At the rear of each motor, a resolver's stator must be turned by hand until its signal reads zero, then held at that angle for years of vibration. Design what holds it; we build 8,000 a year.

The resolver's rim is 36.83 mm in diameter. Take the rim's rear face as datum. Behind it the body is 33 mm across for another 6 mm, and its plug leaves from the back. The rim sits in a bore and stands 0.1 mm proud of three bosses. These have M3 threads at 23.5 mm radius, at 90°, 210° and 330°.

Two cable plugs stand beside the resolver at 140° and 285°, and their inner faces are 26.9 mm from the axis. They must still go in and out. The screws are worked from the rear. The torque on the resolver itself is negligible.

Friction round the whole rim allows any angle, so a plain ring does the job with no slots or teeth. It is stamped from 3 mm mild steel, tumbled and zinc plated.

The 33.4 mm hole clears the resolver's body by 0.2 mm and overlaps its rim by 1.7 mm. With the screws loose, the resolver turns under the ring. When they are tightened, the ears spring down by the 0.1 mm that the rim stands proud, so the force goes onto the rim before the ears seat on the bosses.

Only the ears reach out, to 30 mm, round 3.4 mm holes at 23.5 mm radius. Between them the outline draws in to 23.5 mm. That leaves about 3 mm beside the two cable plugs, where a round plate as wide as the ears would block them.

The model, in build123d:

```python
"""Resolver clamp. Bears on the resolver's rim; loosened, it lets the stator turn for phasing."""

import math
from build123d import *

CLEARANCE = {3: 3.4, 4: 4.5}
SMALL_SCREW = 3
CLAMP_T = 3
CLAMP_ID = 33.4
CLAMP_OD = 47
CLAMP_EAR_R = 6.5
CLAMP_SCREW_R = 23.5


def polar(radius, degrees):
    return radius * math.cos(math.radians(degrees)), radius * math.sin(math.radians(degrees))


THIRDS = (90, 210, 330)
CLAMP_SCREWS = [polar(CLAMP_SCREW_R, a) for a in THIRDS]


def outline(points, plane=Plane.XY):
    """A closed outline; a third number rounds that corner."""
    with BuildSketch(plane) as sketch:
        Polygon(*[point[:2] for point in points], align=None)
        for x, y, *radius in points:
            if radius:
                fillet(sketch.vertices().sort_by_distance((x, y, 0))[0], radius[0])
    return sketch.sketch


def eared_outline(across, ear_r, screw_r):
    """A round plate with an ear for each of three screws, as corners with their radii."""
    flank = math.degrees(math.acos((across / 2 - ear_r) / screw_r))
    return [
        (*polar(across / 2 / math.cos(math.radians(spread)), angle + step), radius)
        for angle in THIRDS for step, spread, radius in ((0, flank, ear_r), (60, 60 - flank, across / 2))
    ]


CLAMP_OUTLINE = eared_outline(CLAMP_OD, CLAMP_EAR_R, CLAMP_SCREW_R)

with BuildPart() as clamp:
    extrude(outline(CLAMP_OUTLINE), CLAMP_T)
    Hole(CLAMP_ID / 2)
    with Locations(*CLAMP_SCREWS):
        Hole(CLEARANCE[SMALL_SCREW] / 2)

result = clamp.part
```
